Welding flux drops from a hopper's spout into a sheet-metal box below it, and the top of that box must keep dust in and shop dirt out. The box's walls are 2 mm thick and measure 200 x 160 mm outside; the round spout is 66 mm across, is centred on the box, and ends 3 mm below the walls' top edge. Hopper and box are fixed separately to one upright face, each by four screws with 0.5 mm of play in their holes. The hopper's screws are 76 x 420 mm apart, about a point 784 mm above the box's top; the box's are 76 x 110 mm apart, about a point 182 mm below it. The sieve inside comes out through the box's side, so the top need not open. Eighty are needed a year.

Nothing has to open and nothing loads the top, so it is a flat sheet welded on: 2 mm DC01, laser-cut, 200 x 160 mm. It matches the walls' thickness, which makes the edge weld even, and it stiffens the open box against the pull of its mounting.

The one feature that matters is the hole. At 68 mm it leaves 1 mm all round the spout. That is too little if hopper and box are screwed up just as they hang. The screws lie 213 and 67 mm from the middle of their sets, so the hopper, turned within its play, swings the spout 0.5 x 784 / 213 = 1.8 mm sideways, and the box swings the hole 0.5 x 182 / 67 = 1.4 mm: 3.2 mm together. The spout must therefore be centred in the hole while the screws are slack, and the screws tightened only then; the same play allows it. Toward the mounting face the screws give no play, so an error of the welds there is taken up with packing behind the hopper's or the box's mounting plate. A wider hole would be easier to fit but would let more dust out.

The corners stay square, because the walls' weld covers them. There is no seal: the flux falls by its own weight without pressure, and the small gap lets air in as the box empties.

The part in CadQuery (millimetres):

```python
"""Flux box lid."""

import cadquery as cq

BOX_W = 200
BOX_DEPTH = 160
BOX_T = 2

result = (
    cq.Workplane("XY")
    .rect(BOX_W, BOX_DEPTH)
    .circle(68 / 2)
    .extrude(BOX_T)
)
```
